Inside a flat hot-gas chamber, 154 mm square and 22 high, the gas for the centre must be kept apart from the gas for the rim. Measured from the chamber's middle, the centre gas enters through the lid within a radius of 35 and leaves through floor holes within 33; the rim gas enters outside 54 and leaves outside 51. The gas reaches about 450 °C at almost no pressure difference, and 25 chambers are built a year.

The wall can stand anywhere between radius 35 and 51, so a plain round ring does the job. I saw it from 304 tube, 90 mm outside and 86 inside. Its wall then lies between radius 43 and 45, 8 clear of the centre inlets and 6 clear of the rim's floor holes, so it covers no opening.

It is 22 high and reaches from floor to lid. It is welded to the floor while the chamber is still open; the lid then closes on its upper edge. A little gas may pass there, but with nearly equal pressures that hardly matters.

The 2 mm wall carries no load. It is thick enough to saw square and to weld without burning through. Stainless steel stands the heat without scaling into the gas.

The model, in CadQuery:

```python
"""Zone ring. Parts the centre zone's gas from the rim's."""

import cadquery as cq

PLENUM_H = 22
ZONE_D = 90

ring = cq.Workplane("XY").circle(ZONE_D / 2).circle((ZONE_D - 4) / 2).extrude(PLENUM_H)

result = ring
```
